Customers take goods from this open tray on a supermarket robot. It carries 10 kg, must take a 400 x 300 mm crate and keep bottles from sliding off when the robot brakes. Two rails pass its sides, 416 mm apart; lengthwise it may reach from 250 mm ahead of the robot's axle to 240 mm behind it. It rests on two bars, 20 mm wide and centred 150 mm to each side, with M3 threads 190 mm ahead of the axle and 155 mm behind it. A loose mat will lie on it, so nothing may stand up from the floor of the tray. It is wiped daily, and 4,000 are made a year.

I use the width between the rails: 412 mm, with 2 mm free on each side. The length is 458 mm. Inside the lips that leaves 406 x 452 mm, ample for the crate.

The sheet is 3 mm aluminium 5052, which folds without cracking and makes a tray of about 1.6 kg. Between the bars it spans 300 mm. Some 73 N of an even 10 kg load lies there and bends it by roughly 0.4 mm, so it needs no ribs.

Four lips fold up and stand 11 mm above the floor, enough to stop a sliding bottle while a hand still reaches over. They end before the corners, which are cut to a 56 mm radius. Open corners need no welding and let crumbs be wiped out, but there only the mat holds a bottle. The four M3 screws are countersunk, so the mat lies flat. Laser cutting and folding need no special tool, and a powder coat protects the surface.

CAD program (build123d, mm):

```python
"""Tray."""

import math
from itertools import pairwise
from build123d import *

SIDES = (1, -1)  # left, right
CLEAR = {3: 3.4, 4: 4.5, 5: 5.5, 6: 6.6}
BEND_R = {2: 2, 3: 3, 6: 9}  # inside radius by thickness
SINK = 2.24  # a countersunk head, in diameters
TRAY_T, TRAY_LIP, TRAY_CORNER = 3, 14, 56
TRAY = (206, -243, 215)
FRAME_X = 150
TRAY_SCREW_Y = (-190, 155)


def outline(*corners):
    """A face through the corners (x, y) or (x, y, radius)."""
    with BuildSketch() as face:
        Polygon(*[c[:2] for c in corners], align=None)
        for x, y, *radius in corners:
            if radius:
                fillet(face.vertices().sort_by_distance((x, y, 0))[0], radius[0])
    return face.sketch


def rounded_box(w, h, r, at=(0, 0)):
    with BuildSketch() as face:
        with Locations(at):
            RectangleRounded(w, h, r)
    return face.sketch


def beside(points, gap, radius):
    """The corners of a line with bends of that radius, moved gap to its left."""
    ways = [(Vector(b) - Vector(a)).normalized() for a, b in pairwise(points)]
    corners = []
    for point, before, after in zip(points, [ways[0], *ways], [*ways, ways[-1]]):
        p = Vector(point) + Vector(-before.Y - after.Y, before.X + after.X) * gap / (1 + before.dot(after))
        turn = before.cross(after).Z
        corners.append((p.X, p.Y, radius - gap * math.copysign(1, turn)) if abs(turn) > 1e-6 else (p.X, p.Y))
    return corners


def bent(points, thickness):
    """The section of a folded sheet about its middle line."""
    radius = BEND_R[thickness] + thickness / 2
    return outline(*beside(points, thickness / 2, radius), *beside(points, -thickness / 2, radius)[::-1])


def lip(edge, height, thickness):
    """The section of a flange that folds up from a sheet whose top is z = 0, with its outside at edge."""
    middle = edge - math.copysign(thickness / 2, edge)
    return bent([(middle - math.copysign(3 * thickness, edge), -thickness / 2), (middle, -thickness / 2), (middle, height - thickness)], thickness)


def tray(half_w, front, rear):
    inset, middle = 2 * TRAY_T, (front + rear) / 2
    w, length = 2 * (half_w - inset), rear - front - 2 * inset
    with BuildPart() as plate:
        extrude(rounded_box(w, length, TRAY_CORNER, (0, middle)), -TRAY_T)
        for side in SIDES:
            extrude(Plane.XZ.offset(-middle) * lip(side * half_w, TRAY_LIP, TRAY_T), length / 2 - TRAY_CORNER, both=True)
        for edge in (front, rear):
            extrude(Plane.YZ * lip(edge, TRAY_LIP, TRAY_T), w / 2 - TRAY_CORNER, both=True)
        fillet([e for e in plate.edges().group_by(Axis.Z)[-1] if e.length < 2 * TRAY_T], 3)
        with Locations(*[(s * FRAME_X, y) for s in SIDES for y in TRAY_SCREW_Y]):
            CounterSinkHole(CLEAR[3] / 2, 3 * SINK / 2, counter_sink_angle=90)
    return plate.part


result = tray(*TRAY)
```
